When a forklift's lift ram is assembled, the rod's upper end must pass through a guide bush of 40.06 mm bore and seals whose free lips measure 38.8 mm, without cutting them. The rod is 1.7 m long, too long for our lathe, and its end has only a small 20 degree bevel, ground from 39.92 down to 39.12 mm. Its end face has a bore 25 mm in diameter and 10 deep, with an M12 thread below. In service this piece stays between the rod and the mast's crown plate, clamped by an M12 screw through both, and passes up to 26 kN of thrust. We need 300 a year.

The piece supplies the lead-in that can't be turned on the rod, and then serves as a spacer under the crown. It is turned from C45.

The cone is 5 mm high and slopes at 20 degrees like the rod's bevel, from 35.9 mm at the top to 39.5 mm at its foot. The top is nearly 3 mm smaller than the free lips, so they slip over it and are spread gradually. The foot is 0.4 mm larger than the end of the rod's bevel. The lips therefore drop on to the bevel and never meet the rod's edge head on.

A spigot of 24.9 mm, 8 long, centres the cone in the rod's bore with 0.1 mm of play, less than that step can hide. It doesn't reach the bottom, so the thrust goes through the ring outside the bore: 26,000 / 711 mm² = 37 MPa. A 13.5 mm hole passes the screw.

CAD program (CadQuery, mm):

```python
"""Rod cone."""

import math
import cadquery as cq

CLEAR = {3: 3.4, 4: 4.5, 5: 5.5, 6: 6.6, 8: 9, 10: 11, 12: 13.5, 16: 17.5, 20: 22}
ROD_D = 40
ROD_GROUND = ROD_D - 0.08
ROD_SPIGOT = 25
ROD_PILOT = 8
ROD_EDGE, ROD_LEAD, ROD_SLOPE = 0.4, 5, math.tan(math.radians(20))


def make_rod_cone():  # leads bush and seals on to the rod's ground bevel; the rod is too long for the lathe, so this is a piece of its own
    foot, pilot = ROD_GROUND - ROD_EDGE, ROD_SPIGOT - 0.1
    chamfer = 0.5
    return (
        cq.Workplane("XZ")
        .polyline([
            (CLEAR[12] / 2, -ROD_PILOT),
            (pilot / 2 - chamfer, -ROD_PILOT),
            (pilot / 2, -ROD_PILOT + chamfer),
            (pilot / 2, 0),
            (foot / 2, 0),
            (foot / 2 - ROD_LEAD * ROD_SLOPE, ROD_LEAD),
            (CLEAR[12] / 2, ROD_LEAD),
        ])
        .close()
        .revolve(360, (0, 0, 0), (0, 1, 0))
    )


result = make_rod_cone()
```
